This part closes the top of a single-acting lift cylinder, guides its plunger and ends its stroke.

Datum: the top face of the cylinder's neck, z up.
- Neck: thread M52 x 1.5, 18 deep; below it a bore of 48 down to z = -65, where a weld joins it to a barrel of bore 45.
- Bleed hole of 5 in the neck's wall at z = -46; it must stay open to the oil.
- Plunger: 40, hard chromed. At full stroke the guide on its lower end must be stopped at z = -62.
- Bought seals: rod seal 40 x 50 x 10, wiper 40 x 50 x 9.
- Oil at 150 bar, also with the plunger on its stop.
- Mast rails pass 32 from the axis. Above, 45 is free.
- It must come out for new seals with a hand tool.
- 120 a year.

A bearing, a stop and a seal carrier in one piece point to cast iron, which runs well against chrome in oil. I turn it from continuous-cast bar.

The nose reaches down to z = -62 and meets the plunger's guide there. This also gives the plunger 67 mm of bearing, in a bore of 40.08. With the plunger on its stop, 150 bar on the 48 bore pushes up with 27 kN. About 13 mm of thread carries it at roughly 27 MPa in shear.

An O-ring 45 x 2 at z = -36 seals the neck. In its groove it measures 48.9, so it passes the thread's crests at 50.4 undamaged. Below it the nose is relieved to 45, which keeps the bleed hole open and clears any shrinkage at the weld.

The head is 58 across, 3 short of the rails, and 32 high for rod seal and wiper. Two holes of 5 in its rim take a hook spanner.

The part in CadQuery (millimetres):

```python
"""Gland. Its nose guides the plunger in the oil, ends the stroke, and is relieved for the weld's root and the bleed screw; its head holds the rod seal and the wiper."""

import math
import cadquery as cq

FLOOR_T = 10
LEG_H = 60
LEG_LOW = 20
LEG_TOP = LEG_LOW + LEG_H
FLOOR_TOP = LEG_TOP + FLOOR_T
STROKE = 1400
BARREL_D = 55
BARREL_WALL = 5
PLUNGER_D = 40
GLAND_D = 58
FOOT_H = 48
SPIGOT_H = 10
NECK_Z = 1580
NECK_H = 65
GLAND_H = 32
GLAND_THREAD = 52
NECK_BORE = 48
GUIDE_H = 30
GUIDE_CUP = 5
SEAL_D = 50
SEAL_Z = (5, 15)
WIPER_Z = 24
O_RING_GROOVE = (44.9, 2.65)
O_RING_Z = -36
GLAND_NOSE = NECK_Z + NECK_H - (FLOOR_TOP + FOOT_H + SPIGOT_H + GUIDE_H + GUIDE_CUP + STROKE)  # at full lift the plunger's guide meets it


def tan(angle):
    return math.tan(math.radians(angle))


def blind_hole(diameter, depth):
    """A drilled hole with its point, running along -X from the origin."""
    core = diameter / 2
    return (
        cq.Workplane("XZ")
        .polyline([(0, 0), (0, core), (-depth, core), (-depth - core / tan(59), 0)])
        .close()
        .revolve(360, (0, 0, 0), (1, 0, 0))
    )


BARREL_BORE = BARREL_D - 2 * BARREL_WALL

r, bore, thread, nose, seal = GLAND_D / 2, PLUNGER_D / 2 + 0.04, GLAND_THREAD / 2, NECK_BORE / 2 - 0.03, SEAL_D / 2
tip, land = BARREL_BORE / 2, O_RING_Z - 4
root, low, high = O_RING_GROOVE[0] / 2, O_RING_Z - O_RING_GROOVE[1] / 2, O_RING_Z + O_RING_GROOVE[1] / 2
gland = (
    cq.Workplane("XZ")
    .polyline([(bore, -GLAND_NOSE), (tip, -GLAND_NOSE), (tip, land - 3), (nose, land), (nose, low), (root, low), (root, high), (nose, high), (nose, -19), (thread, -17),
               (thread, -4.15), (24.8, -4.15), (24.8, 0), (r, 0), (r, GLAND_H - 1.5), (r - 1.5, GLAND_H), (seal, GLAND_H), (seal, WIPER_Z), (bore, WIPER_Z)])
    .close()
    .revolve(360, (0, 0, 0), (0, 1, 0))
)
gland = gland.cut(cq.Workplane("XY", origin=(0, 0, SEAL_Z[0])).circle(SEAL_D / 2).extrude(SEAL_Z[1] - SEAL_Z[0]))

hole = blind_hole(5, 4).translate((r, 0, (SEAL_Z[1] + WIPER_Z) / 2))
gland = gland.cut(hole).cut(hole.rotate((0, 0, 0), (0, 0, 1), 180))

result = gland
```
